A motor's drive board sits 40 mm above a flat aluminium bearing plate, and the heat of its power transistors, which switch 51 A continuously, has to cross that gap into the plate. An insulating pad of 5 W/mK, 3 mm thick and to be squeezed to 2.5 mm, lies against the board's underside, where the twelve solder tails of the 48 V motor's socket stand 1 mm out into it; the room beside the joint's axis runs from a round brake and encoder of 48.8 mm radius out to the plate's edge at 83 mm, beyond which the motor leads pass. The plate can be tapped M4 through its 11 mm thickness, the space is closed and dry, and 400 pieces a year are wanted.

The height follows from the gap: 40 − 2.5 = 37.5 mm. The solder tails then end 2.5 − 1 = 1.5 mm above the block, enough at 48 V even where one cuts into the pad. On plan, 50 × 30 mm fills the room. With the inner face at 49 mm from the axis, the outer corners reach 82.9 mm.

6061 bar, sawn and milled, conducts about 167 W/mK. Over the area left beside the screw bores that is 0.0375 / (167 × 0.00141) = 0.16 K/W, half of what the pad itself costs. Steel would be over three times worse.

Two M4 screws hold it down, 32 mm apart. Their heads sink 29.5 mm, so 8 mm of metal remains beneath them and an M4 × 16 screw reaches 8 mm into the plate. The deep bores keep the heads well away from the board. They sit 8.5 mm off the middle, toward the axis. The faces are plain, and the lower one is set in thermal paste.

The part in build123d (millimetres):

```python
"""Heat block L."""

from collections import namedtuple
from dataclasses import dataclass
from functools import cache
from build123d import *

@dataclass(frozen=True)
class Size:
    """One size of joint. Its origin is where the port's axis meets the barrel's; +z points to the cap, +x to the port."""

    name: str
    barrel: float  # housing: outside diameter
    neck: float  # diameter of the output neck and of the port
    taper: tuple  # z of the cone from the neck up to the barrel
    seam: float  # z of the output flange's shoulder
    port: float  # x of the port's face
    rim: float  # z of the slanted rim on the axis
    top: float  # z of the cap's face
    wall: float
    neck_bore: float
    step: float  # z where the neck's bore ends
    spigot: float  # the output flange enters the next port on this diameter
    spigot_l: float
    spigot_bore: float
    band: float  # width of the flat ring over a seam's screws
    seam_m: int  # radial screws of a seam: thread, length, angle either side of each land between the circular spline's screws, washer, and N m to tighten
    seam_l: int
    seam_fan: float
    seam_washer: tuple
    seam_nm: float
    cord: float  # O-ring in the neck
    gear: int  # strain wave unit, catalogue sizes: size, ratio, seat, outer ring, circular spline, wave generator
    ratio: int
    seat: float
    ring: float
    ring_h: float
    ring_pcd: float
    ring_screws: tuple  # number, thread, length
    pilot: float  # recess in the hat's brim
    spline: float
    spline_h: float
    spline_pcd: float
    spline_screws: tuple
    wave: float
    wave_h: float
    mean: int  # N m that the unit bears as the mean of a cycle, and at starts and stops
    peak: int
    cup: float  # motor: housing, stator, end turns, magnet ring
    stator: float
    stator_l: float
    turns: float
    magnet: float
    bearing: tuple  # number, bore, outside, width
    tube_bearing: tuple
    nose: float  # both ends of the rotor shaft
    nose_seal: tuple  # lip seal between rotor shaft and output flange: track and outside
    circlip: tuple  # DIN 471: groove's diameter and width, ring's thickness
    key: int
    bore: float
    brake: float
    brake_h: float
    post_m: int  # standoffs under the drive board, the cable plate and the cap
    posts: tuple
    fork: float  # x of the root of the cable plate's arm that passes the motor's plug
    board: float
    sink: tuple  # bar of the heat block under the bridge
    feed: float  # diameter of the 48 V cores that come in
    wire: float  # of those that go on, and of the motor's: 10, 4 and 1.5 mm2
    pins: float  # power plugs: pitch, width and current
    plug_w: float
    plug_amps: int
    lead_r: float  # where the motor's stands
    watts: int
    motor_nm: float  # lasting torque of the motor, and its current
    amps: int
    brake_nm: float
    dowel: tuple  # diamond pins, diameter and length: two clock the outer ring, two the output flange
    grams: tuple  # reducer, motor, brake

    rated = property(lambda s: min(s.mean, int(s.motor_nm * s.ratio * EFFICIENCY)))
    end = property(lambda s: s.seam + 1)  # the neck's end
    rebate = property(lambda s: s.neck - 2 * REBATE)
    seam_wall = property(lambda s: (s.rebate - s.spigot) / 2)
    seam_sink = property(lambda s: s.seam_m + s.seam_washer[1] + 0.2)  # the screws' heads and washers lie in a slot, each on a flat
    seam_slot = property(lambda s: s.seam_washer[0] + 0.5)
    seam_seat = property(lambda s: s.rebate / 2 - s.seam_sink)
    room = property(lambda s: s.barrel - 2 * s.wall)
    throat = property(lambda s: s.spline + 3)
    face = property(lambda s: s.seat - s.spline_h)  # the circular spline's face
    web = property(lambda s: s.face - WEB)
    brim = property(lambda s: s.seat + s.ring_h)  # the flexspline's brim
    hub = property(lambda s: s.bearing[2] + 8)
    floor = property(lambda s: s.brim + CUP_FLANGE)
    spring_z = property(lambda s: s.floor - s.bearing[3] - SPRING_H)
    stack = property(lambda s: (s.floor + 2 + s.turns, s.floor + 2 + s.stator_l - s.turns))
    back = property(lambda s: s.floor + s.stator_l + 7)  # the motor housing's rear face
    notch = property(lambda s: 4 * s.wire + 2)
    deck = property(lambda s: s.back + END_PLATE)
    brake_z = property(lambda s: s.deck - BRAKE_PILOT)
    rear_z = property(lambda s: s.brake_z - s.bearing[3])  # the locating bearing
    brake_top = property(lambda s: s.brake_z + s.brake_h)
    post_pcd = property(lambda s: (s.cup + s.stator) / 2)
    board_z = property(lambda s: s.deck + s.posts[0])
    sink_y = property(lambda s: (s.brake + s.sink[1]) / 2 + 1)
    sink_h = property(lambda s: s.posts[0] - GAP_PAD[1])
    board_top = property(lambda s: s.board_z + BOARD_T)
    plate_z = property(lambda s: s.board_top + s.posts[1])
    cap_seat = property(lambda s: s.plate_z + CABLE_PLATE_T + s.posts[2])
    tube = property(lambda s: s.bore - 2)
    tube_bore = property(lambda s: s.tube_bearing[1] - 3)
    diamond = property(lambda s: (s.dowel[0], s.dowel[1] // 2, s.dowel[1] // 2))
    tube_z = property(lambda s: (s.web, s.brake_top + ENCODER_H))
    wave_z = property(lambda s: s.face + 3)
    shaft_z = property(lambda s: (s.wave_z - CIRCLIP_LAND - SEAL_TRACK, s.brake_top + CIRCLIP_LAND + CODE_RING))
    grooves = property(lambda s: ((s.wave_z - s.circlip[1], s.wave_z), (s.brake_top, s.brake_top + s.circlip[1])))
    keys = property(lambda s: ((s.wave_z + s.wave_h / 2, (s.wave_h - 3) // 2 * 2), (s.brake_z + s.brake_h / 2, s.brake_h - 6)))


LARGE = Size("L", barrel=210, neck=180, taper=(-66, -54), seam=-92, port=122, rim=95, top=138,
             wall=6, neck_bore=166.2, step=-60, spigot=150, spigot_l=15, spigot_bore=114, band=16, seam_m=6, seam_l=25, seam_fan=5, seam_washer=(13, 1.6), seam_nm=15, cord=3,
             gear=45, ratio=161, seat=-40, ring=190, ring_h=37, ring_pcd=180, ring_screws=(18, 6, 55), pilot=158,
             spline=155, spline_h=19, spline_pcd=140, spline_screws=(12, 8, 30), wave=114, wave_h=19, mean=819, peak=1147,
             cup=166, stator=150, stator_l=40, turns=9, magnet=96, bearing=(6810, 50, 65, 7), tube_bearing=(6705, 25, 32, 4), nose=42, nose_seal=(35, 45), circlip=(39.5, 1.85, 1.75), key=6, bore=30,
             brake=96, brake_h=22, post_m=4, posts=(40, 7, 12), fork=0, board=172, sink=(50, 30), feed=6, wire=6, pins=14, plug_w=13, plug_amps=85, lead_r=61,
             watts=2200, motor_nm=6.4, amps=51, brake_nm=8, dowel=(6, 16), grams=(6900, 2400, 950))
EFFICIENCY = 0.8
WEB = 19
CUP_FLANGE = 6
END_PLATE = 8
BOARD_T = 2
CABLE_PLATE_T = 2
BRAKE_PILOT = 1.5
CIRCLIP_LAND = 4
CODE_RING = 4
SEAL_TRACK = 7
GAP_PAD = (3, 2.5)  # under the bridge, free and squeezed
REBATE = 1.2
ENCODER_H = 18
SPRING_H = 1.5
Z = Vector(0, 0, 1)
UP = (Align.CENTER, Align.CENTER, Align.MIN)
CLEARANCE = {3: 3.4, 4: 4.5, 5: 5.5, 6: 6.6, 8: 9, 10: 11, 12: 13.5, 16: 17.5}
HEAD = {3: 5.5, 4: 7, 5: 8.5, 6: 10, 8: 13, 10: 16, 12: 18, 16: 24}
Bore = namedtuple("Bore", "at along d depth m thread pitch head sink cone blind reamed", defaults=(0, 0, 0, 0, 0, 0, False, False))


def both(v):
    return (-v, v)


def clear(at, along, m, depth, sink=0, cone=False):
    """A screw's clearance hole, counterbored by sink or countersunk."""
    return Bore(Vector(at), Vector(along), CLEARANCE[m], depth, head=HEAD[m] + 0.5 if sink else 0, sink=sink, cone=round(2.24 * m + 0.5, 1) if cone else 0)


def drill(holes):
    """Cuts the holes from the piece that is being built."""
    tools = []
    for h in holes:
        r, first = h.d / 2, (h.m or h.d) / 2
        if h.sink:
            mouth = [(h.head / 2, -0.5), (h.head / 2, h.sink), (first, h.sink)]
        elif h.cone:
            mouth = [(h.cone / 2 + 0.5, -0.5), (first, h.cone / 2 - first)]
        else:
            mouth = [(first, -0.5)]
        thread = [(first, h.thread), (r, h.thread)] if h.m and h.blind else []
        end = [(r, h.depth), (0, h.depth + 0.6 * r)] if h.blind else [(first, h.depth + 0.8), (0, h.depth + 0.8)]
        section = Face(Wire.make_polygon([(u, 0, v) for u, v in [(0, -0.5), *mouth, *thread, *end]]))
        tools.append(Solid.revolve(section, 360, Axis.Z).moved(Plane(h.at, z_dir=h.along).location))
    add(tools, mode=Mode.SUBTRACT)


def heat_block_holes(s):
    w, depth = s.sink
    return [clear((x, 6.5 - depth / 2, s.sink_h), -Z, s.post_m, s.sink_h, sink=s.sink_h - END_PLATE) for x in both(w / 2 - 9)]


@cache
def make_heat_block(s):
    """It leads the bridge's heat from the gap pad to the bearing plate, on which it stands in thermal paste, and so to the housing.
    The origin is the middle of its lower face, on the plate; the joint's axis stands at y = -sink_y, which is -64 in size L."""
    with BuildPart() as bar:
        Box(*s.sink, s.sink_h, align=UP)
        drill(heat_block_holes(s))
    return bar.part


result = make_heat_block(LARGE)
```
